Over a robot's battery goes a cover that keeps it down, stops it at the front and carries two electronic units.

Datum: battery centre, top of the base plate; y to the rear.
- Battery: 138 x 200 mm, 4.4 kg, its top at 79 mm. A sprung liner above it needs 5.5 mm. It slides out rearward.
- Battery rails reach x = ±75.5; posts begin at x = ±80 near y = 92.
- Further posts, 12 mm thick, stand at (±97, ±56) and (0, −112).
- The plate offers M4 threads at (±87, ±28).
- On top: a power board with M3 holes at (±65, 11), (±65, 141) and (0, 66), and a 0.5 kg computer with holes at (±64, −14) and (±64, −82). Both need 8 mm of air below.
- 300 a year.

One folded sheet can do all three jobs. I use 2 mm DC01 steel, laser cut, bent and zinc plated: no tooling, and thick enough for self-clinching standoffs, nine of them, 8 mm long. They are pressed in from below, flush with the underside, so only 8 − 2 = 6 mm stands above the sheet. That misses the 8 mm of air by 2 mm: the standoffs must be 10 mm long, which fit the same holes and give 10 − 2 = 8 mm.

The underside lies at 79 + 5.5 = 84.5 mm. The sides stand with their inner faces at ±76, between rails and posts, and leave 2 mm to the posts. The legs are only 84 mm long, so their feet end short of the posts at y = ±56.

The top runs back to y = 150 to support the board's last screws at 141. That leaves a long overhang behind the legs, so its side edges are folded down 18 mm as stiffening flanges. At the front a lip 100 mm wide comes down 28 mm at y = −100: it overlaps the battery's upper front edge and stops it. The rear stays open for the battery.

CAD program (FreeCAD, mm):

```python
"""Battery guard. Two legs with feet, a lip in front, and a flanged top that keeps the battery down and carries computer and power board. It is open at the rear."""

import FreeCAD as App
import Part
from FreeCAD import Vector


def corners(x, y, centre=(0, 0)):
    return [(centre[0] + i * x, centre[1] + j * y) for i in (1, -1) for j in (1, -1)]


CLEAR = {3: 3.4, 4: 4.5, 5: 5.5, 6: 6.6, 10: 10.5}
CLINCH_D = 4.2
BATTERY = (138, 200, 72)
RAIL_W = 25
RAIL_L = 240
RAIL_FLOOR = 7
RAIL_LEDGE = 19.3
BATTERY_PLAY = 0.8  # each side
RAIL_X = BATTERY[0] / 2 + BATTERY_PLAY + RAIL_W - RAIL_LEDGE
GUARD_T, GUARD_PLAY, GUARD_ARM, GUARD_FOOT, GUARD_LIP, GUARD_LIP_H = 2, 0.5, 84, 94, 100, 28
GUARD_X, GUARD_Y, GUARD_SCREWS = RAIL_X + GUARD_PLAY, BATTERY[1] / 2, corners(87, 28)
GUARD_LINER = (140, RAIL_L, 1.5)
LINER_PAD_FITTED = 4
GUARD_H, GUARD_REAR, GUARD_FLANGE_H = RAIL_FLOOR + BATTERY[2] + GUARD_LINER[2] + LINER_PAD_FITTED, 150, 18
POWER_BOARD_AT = (0, 76)
POWER_BOARD_HOLES = corners(65, 65) + [(0, -10)]
COMPUTER_AT = (0, -48)
COMPUTER_SCREW = (64, 34)
POWER_BOARD_SCREWS = [(POWER_BOARD_AT[0] + x, POWER_BOARD_AT[1] + y) for x, y in POWER_BOARD_HOLES]
COMPUTER_SCREWS = corners(*COMPUTER_SCREW, COMPUTER_AT)
SHELF_SCREWS = POWER_BOARD_SCREWS + COMPUTER_SCREWS


def rod(d, z0, z1, at):
    return Part.makeCylinder(d / 2, z1 - z0, Vector(at[0], at[1], z0))


def profile(*points):
    """A closed outline in the XZ plane; a third number rounds that (square) corner."""
    places = [Vector(p[0], 0, p[1]) for p in points]
    ends, arcs = [], []
    for i, p in enumerate(points):
        corner = places[i]
        r = p[2] if len(p) == 3 else 0
        before = (places[i - 1] - corner).normalize() * r
        after = (places[(i + 1) % len(places)] - corner).normalize() * r
        ends.append((corner + before, corner + after))
        if r:
            centre = corner + before + after
            middle = centre + (corner - centre).normalize() * r
            arcs.append([Part.Arc(corner + before, middle, corner + after).toShape()])
        else:
            arcs.append([])
    edges = []
    for i, arc in enumerate(arcs):
        edges.append(Part.LineSegment(ends[i - 1][1], ends[i][0]).toShape())
        edges += arc
    return Part.Face(Part.Wire(edges))


t, h = GUARD_T, GUARD_H
x, y = GUARD_X, GUARD_Y

leg = profile((0, h), (x, h, t), (x, 0, 2 * t), (GUARD_FOOT, 0), (GUARD_FOOT, t), (x + t, t, t), (x + t, h + t, 2 * t), (0, h + t))
leg = leg.translated(Vector(0, -GUARD_ARM / 2, 0)).extrude(Vector(0, GUARD_ARM, 0))
flange = profile((0, h), (x, h, t), (x, h - GUARD_FLANGE_H), (x + t, h - GUARD_FLANGE_H), (x + t, h + t, 2 * t), (0, h + t))
flange = flange.extrude(Vector(0, GUARD_REAR, 0))
side = leg.fuse(flange).removeSplitter()
other_side = side.mirror(Vector(0, 0, 0), Vector(1, 0, 0))

lip = profile((0, h), (y, h, t), (y, h - GUARD_LIP_H), (y + t, h - GUARD_LIP_H), (y + t, h + t, 2 * t), (0, h + t))
lip = lip.rotated(Vector(0, 0, 0), Vector(0, 0, 1), -90)
lip = lip.translated(Vector(-GUARD_LIP / 2, 0, 0)).extrude(Vector(GUARD_LIP, 0, 0))

top = Part.makeBox(2 * (x - t), 2 * (y - t), t, Vector(t - x, t - y, h))
top = top.makeFillet(3, [e for e in top.Edges if e.BoundBox.ZLength > t / 2])

part = side.fuse(other_side).removeSplitter()
part = part.fuse(lip).removeSplitter()
part = part.fuse(top).removeSplitter()

holes = [rod(CLEAR[4], 0, t, at) for at in GUARD_SCREWS]
holes += [rod(CLINCH_D, h, h + t, at) for at in SHELF_SCREWS]

result = part.cut(Part.makeCompound(holes))
Part.show(result)
```
